Outer shell of a toy robot's left leg. Datum: the leg's seam plane at floor level, x outward, y backward, z up. An inner shell closes the other side and will follow your joint, which must come apart for repair.

Two parts are clamped between the shells:
- The thigh's tongue, from x -2.4 to 0, with 2.1 mm holes at y ±2.6, z 18.6. It must not rock.
- The foot's tab, from x -1.2 to 1.2, with a 2.3 mm hole at y 3.5, z 9.6.

The shell stands on the foot's sole at z 2.5, where the outline runs to x 9.1 and from y -13.6 to 15.4, and should be flush with it. The foot's toe cap fills the front below about z 9. The thigh's dome shows above the leg, so the top stays open.

Someone may pull the leg sideways with 90 N for 10 s. No screw should show. We need 100,000 a year.

Repair rules out welding, so two 2 mm tapping screws go through the holes that tongue and tab already have. One clamps the thigh, the other the foot.

This ABS shell takes the heads. Each sits on a 2 mm floor at the bottom of a sleeve, and the sleeves end at x 0 and x 1.2, exactly on tongue and tab. If the shell is pulled outward level with one screw, that head takes all the load on about 7 mm²: 90/7.2 = 12.5 MPa. At the rim, near z 32, the pull levers about the lower screw and loads the upper one (32 - 9.6)/9 = 2.5 times as much: 31 MPa, still under ABS's yield stress of about 40 MPa.

One screw would let the thigh rock, so a boss at the tongue's second hole has a 2 mm socket for a dowel from the inner shell.

The sleeves open into seats of 4.5 mm for glued caps, which hide the screws and must be prised out for a repair. The wall is 2.8 mm at the sole, thinning to 1.5 mm at the top. Above z 16 the seam leans inward by 9° with the leg, and a groove 0.3 mm wide makes it look intended.

CAD program (CadQuery, mm):

```python
"""Left leg outer."""

import math
import cadquery as cq

WALL = 1.5
DRAFT = 1
CORE_DRAFT = 0.6
PLAY = 0.1
LINE_W, LINE_DEEP = 0.6, 0.3  # panel lines
CLEAR = 2.3
BOSS = 4.4
WELL = 4.4
SLEEVE = 6.6
FLOOR = 2
LEG = ((2.5, -9.1, 9.1, -13.6, 15.4, 1.5), (6, -9.8, 9.8, -13.5, 16.6, 3), (11, -10.5, 10.5, -13.3, 17.3, 4.5),
       (16, -10.7, 10.2, -13.1, 16.5, 4), (21, -10.5, 8.9, -12.6, 14.5, 3), (26, -9.9, 6.8, -11.3, 12, 1.5),
       (30, -9.1, 4.6, -9.7, 9.9, 0.5), (35, -7.8, 1.8, -6.6, 7, 0))
LEG_FULL = (2.4, 2.7)
LEG_WALLS = (2.8, 2.8, 2.8, 2.8, 2.4, 1.7, WALL, WALL)  # at each row
SEAM_LINE, SEAM_KNEE, SEAM_LEAN = 0.3, 16, 9  # above the knee the seam leans inward with the leg
LEG_RIM = ((-13, 23.8), (-10, 24.4), (-8.4, 25.5), (-6.4, 28), (-3.4, 30.3), (0, 31.4), (3, 32.4), (12, 37))
LEG_RIM_RISE = 10  # the rim climbs toward the back
LEG_LINE = ((-14, 20.6), (-10.5, 19.8), (-7.5, 18.6), (-4, 18.3))
TOE_LINE = ((0, 2.4), (-7, 7.5), (-14, 9.3))
LEG_SCREWS = ((-2.6, 18.6), (3.5, 9.6))
CAP_D = 4.4
CAP_SEATS = (7.3, 8.5)  # from the seam
TAB_T = 2.4
TONGUE_HOLE = 2.1


def oval(z, x0, x1, y0, y1, mid, full_above, full_below):
    """A wire at height z that is widest at y = mid. Fullness 2 is an ellipse, 6 nearly a rectangle."""
    points = []
    for k in range(32):
        u, v = math.cos(k * math.pi / 16), math.sin(k * math.pi / 16)
        full, high = (full_above, y1 - mid) if k < 16 else (full_below, mid - y0)
        r = (abs(u) ** full + abs(v) ** full) ** (-1 / full)
        points.append(cq.Vector((x0 + x1 + (x1 - x0) * r * u) / 2, mid + high * r * v, z))
    points *= 2
    lean = [((points[k + 1] - points[k - 1]) * 8 - points[k + 2] + points[k - 2]) * (1 / 12) for k in range(40)]
    return cq.Wire.assembleEdges([
        cq.Edge.makeSpline(points[k:k + 9], tangents=[lean[k], lean[k + 8]], parameters=list(range(9)), scale=False)
        for k in (4, 12, 20, 28)
    ])


def taper(length, draft=DRAFT):
    return abs(length) * math.tan(math.radians(draft))


def pin(at, d, root, tip, draft=CORE_DRAFT):
    """A boss or cored hole along x: d holds at its tip, and the draft widens it toward its root."""
    plane = cq.Plane(origin=(root, *at), xDir=(0, 0.8, 0.6), normal=(tip - root, 0, 0))
    length = abs(tip - root)
    if not draft:
        return cq.Solid.makeCylinder(d / 2, length).moved(plane.location)
    return cq.Solid.makeCone(d / 2 + taper(length, draft), d / 2, length).moved(plane.location)


def stripe(points):
    """The cutter of a panel line through the points (y, z)."""
    path = cq.Edge.makeSpline([cq.Vector(y, z, 0) for y, z in points])
    right, left = [
        [(path.positionAt(k / 8) + path.tangentAt(k / 8).cross(cq.Vector(0, 0, way * LINE_W / 2))).toTuple()[:2]
         for k in range(9)]
        for way in (1, -1)
    ]
    return (
        cq.Workplane("YZ", origin=(-12, 0, 0))
        .spline(right)
        .lineTo(*left[-1])
        .spline(left[-2::-1], includeCurrent=True)
        .close()
        .extrude(24)
    )


def leg_body(under=0):
    """The leg, or what lies so far under its surface: one depth, or one for each row."""
    depths = under if isinstance(under, tuple) else [under] * len(LEG)
    past = {LEG[0]: -0.1, LEG[-1]: 0.1} if under else {}
    sections = []
    for row, inset in zip(LEG, depths):
        height, inner, outer, front, back, mid = row
        sections.append(oval(height + past.get(row, 0), inner + inset, outer - inset, front + inset, back - inset,
                             mid, *LEG_FULL))
    return cq.Workplane(obj=cq.Solid.makeLoft(sections))


def above_rim():
    rise = taper(20, LEG_RIM_RISE)
    rim = (
        cq.Workplane("XZ", origin=(0, -20, 0))
        .spline([(x, z - rise) for x, z in LEG_RIM])
        .lineTo(12, 42)
        .lineTo(-13, 40)
        .close()
        .val()
    )
    return cq.Solid.extrudeLinear(rim, [], cq.Vector(0, 40, 2 * rise))


def toe_space(grow=0):
    """What the toe cap takes from the leg shells; it falls to both sides for draft."""
    start, middle, end = TOE_LINE
    sections = [
        cq.Workplane("YZ", origin=(x, 0, grow - taper(x)))
        .moveTo(*start)
        .threePointArc(middle, end)
        .lineTo(-15, 1)
        .lineTo(1.5, 1)
        .close()
        .val()
        for x in (-12, 0, 12)
    ]
    return cq.Solid.makeLoft(sections, True)


def leg_side(side):
    """All that lies outside (1) or inside (-1) the leg's seam."""
    return (
        cq.Workplane("XZ")
        .polyline([(0, -30), (40 * side, -30), (40 * side, 60), (-taper(60 - SEAM_KNEE, SEAM_LEAN), 60), (0, SEAM_KNEE)])
        .close()
        .extrude(40, both=True)
    )


faces = (0, TAB_T / 2)  # they clamp the thigh's tongue and the foot's tab
dowel = (-LEG_SCREWS[0][0], LEG_SCREWS[0][1])

room = leg_body(LEG_WALLS)
for at, face in zip(LEG_SCREWS, faces):
    room = room.cut(pin(at, SLEEVE, 12, face))
room = room.cut(pin(dowel, BOSS, 12, faces[0]))

shell = (
    leg_body()
    .cut(stripe(LEG_LINE).cut(leg_body(LINE_DEEP)))
    .cut(room)
    .intersect(leg_side(1))
)

# the seam shows as a line
shell = shell.cut(leg_side(-1).translate((SEAM_LINE, 0, 0)).cut(leg_body(LINE_DEEP + PLAY)))

shell = shell.cut(above_rim()).cut(toe_space(PLAY))

for at, face, seat in zip(LEG_SCREWS, faces, CAP_SEATS):
    shell = (
        shell.cut(pin(at, CAP_D + PLAY, 12, seat))
        .cut(pin(at, WELL - 0.45, seat + 0.1, face + FLOOR))
        .cut(pin(at, CLEAR, 4, -1, 0))
    )

# the dowel clocks the thigh and locates the shells
result = shell.cut(pin(dowel, TONGUE_HOLE - PLAY, 0, 7))
```
